- Holds a small round lens that a finger swings before one eye of a head magnifier.
- Datum: the pivot axis, at the front face of the washer behind the holder.
- It turns on a fixed bush 4 mm in diameter. The bush leaves 3 mm of length for the holder, between that 7 mm washer and a sprung 8 mm washer pressing with 12 N.
- Lens: 29.9 mm across, 1.4 mm thick at the edge, 3.2 mm at its centre, flat on one side. Its centre must lie 31 mm from the axis.
- The lens goes in without glue or tools and must not rattle.
- Another lens lies 5.7 mm behind the datum.
- A finger may push rearward at the lens's centre with 20 N.
- Indoor use; 100,000 a year.

A snap-in ring needs a plastic that can bow without cracking, so I mould ring and arm together in polycarbonate.

The lens goes in from behind and sits on an unbroken front lip with a 28.5 mm opening. Three beads, each 12 degrees long, reach 0.2 mm over its edge, and their slopes press it forward. Between them the bore is 30.8 mm, which leaves the ring room to bow as the lens passes, and again as the beads strip from the mould. The ring is 35.5 mm across and 4.5 mm deep, enough to shelter the lens's curved face.

The arm is 3 mm thick and widens from 11 to 15 mm at a 4.3 mm pivot hole. A 20 N push makes 620 N mm. If all of it reaches the 10.7 x 3 mm section beside the hole, the stress is 39 MPa, against a yield of about 60. A slimmer end of 9.5 mm would leave only 5.2 x 3 mm there, and at 79 MPa it would yield.

CAD program (OpenSCAD, mm):

```openscad
/* Loupe holder. The origin is the ring's centre at its front face, with z rearward; the brief's datum lies at (-31, 0, 4.5). */

$fn = 96;

AXLE_PLAY = 0.3;

ARM_L = 31;
ARM_T = 3;
ARM_W = 11;
ARM_END = 15; // the wide end makes up for the pivot hole

BUSH_D = 4;

RING_D = 35.5;
RING_H = 4.5;
RING_BEVEL = 1.2;
RING_FILLET = 1;
APERTURE = 28.5;
SEAT_H = 1.2;

LOUPE_D = 29.9;
LOUPE_EDGE = 1.4;
LOUPE_BORE = 30.8; // the wide bore lets the ring bow as the lens snaps in
BEADS = 3;
BEAD_ARC = 12;
BARB = 0.2;
NIP = 0.05;

bore = LOUPE_BORE / 2;
land = LOUPE_D / 2;
rim = RING_D / 2;
catch = SEAT_H + LOUPE_EDGE - NIP;

eps = 0.01;

module ring() {
    slope = atan2(RING_H - ARM_T, RING_BEVEL);
    fillet_x = rim - RING_BEVEL - RING_FILLET * tan(slope / 2);
    steps = 12;

    rotate_extrude($fn = 192)
        polygon(concat(
            [[APERTURE / 2, 0]],
            [for (i = [0 : steps])
                let (a = slope * i / steps)
                [fillet_x + RING_FILLET * sin(a), RING_FILLET * (1 - cos(a))]],
            [
                [rim, RING_H - ARM_T],
                [rim, RING_H],
                [bore + 0.1, RING_H],
                [bore, SEAT_H],
                [APERTURE / 2, SEAT_H]
            ]
        ));
}

// their slopes press the lens on its seat, and strip from the mould
module bead() {
    rotate_extrude(angle = BEAD_ARC)
        polygon([
            [land, SEAT_H - eps],
            [bore + 0.5, SEAT_H - eps],
            [bore + 0.5, RING_H],
            [land + 0.2, RING_H],
            [land - BARB, catch + 2 * BARB],
            [land - BARB, catch + BARB],
            [land, catch]
        ]);
}

module arm() {
    steps = 48;

    translate([0, 0, RING_H - ARM_T])
        linear_extrude(ARM_T)
            difference() {
                polygon(concat(
                    [[-bore - 0.7, ARM_W / 2]],
                    [for (i = [0 : steps])
                        let (a = 90 + 180 * i / steps)
                        [-ARM_L + ARM_END / 2 * cos(a), ARM_END / 2 * sin(a)]],
                    [[-bore - 0.7, -ARM_W / 2]]
                ));
                translate([-ARM_L, 0])
                    circle(d = BUSH_D + AXLE_PLAY);
            }
}

module holder() {
    union() {
        ring();
        for (k = [0 : BEADS - 1])
            rotate([0, 0, (360 * k + 180) / BEADS - BEAD_ARC / 2])
                bead();
        arm();
    }
}

holder();
```
